Twin tyres carry each corner of a camera base. One is driven; this wheel is the free one, which lets the pair turn on the spot without dragging.

Datum: the wheel's inner side face, on the axle's line.

- Tyre: polyurethane, 150 mm outside, 130.1 mm bore, 30 mm wide, to be bonded on.
- Plain bearing: a bronze bush, 24.04 mm outside and 33.6 mm long, that starts 3.8 mm inboard of the datum. It turns with the wheel on the axle's journal.
- A bearing cap stands 2 mm inboard.
- A 30 mm washer on the axle's end, 30 mm outboard, keeps the wheel on. It must not clamp it.
- Load: up to 2,500 N at the tyre, at 300 mm/s.
- Keep it light.
- Yearly need: 120.

The tyre sets the outside and the bush sets the bore, so the choices left are width, weight and material. I turn the wheel from 6061-T6 aluminium, 130 mm across, which leaves 0.05 mm on the radius for the adhesive.

The bore is 24 mm, so the bush goes in 0.04 mm tight and stays with the wheel. The hub is 29.5 mm wide. That leaves 0.5 mm to the washer, and the bush, which ends 0.3 mm further out, meets the washer before the aluminium does. The washer still overlaps the hub's flat face by 2.5 mm all round and holds the wheel on.

Six 25 mm holes on a 40 mm radius take about 0.23 kg out of 1.02 kg. They leave 15 mm of metal between them, 12.5 mm under the tyre and 15.5 mm round the bush. One drilling set-up makes all six. The edges of rim and bore are chamfered, so that tyre and bush start easily.

The model, in CadQuery:

```python
"""Idle wheel."""

import cadquery as cq

RIM_R = 65
WHEEL_W = 30
WHEEL_HOLE = 25
WHEEL_BUSH_D = 24

wheel = (
    cq.Workplane("XY")
    .circle(RIM_R)
    .circle(WHEEL_BUSH_D / 2)
    .extrude(WHEEL_W - 0.5)
    .edges(cq.selectors.RadiusNthSelector(0))
    .chamfer(0.5)
    .edges(cq.selectors.RadiusNthSelector(-1))
    .chamfer(1)
    .faces(">Z")
    .workplane(origin=(0, 0, 0))
    .polarArray(40, 0, 360, 6)
    .hole(WHEEL_HOLE)
)

result = wheel
```
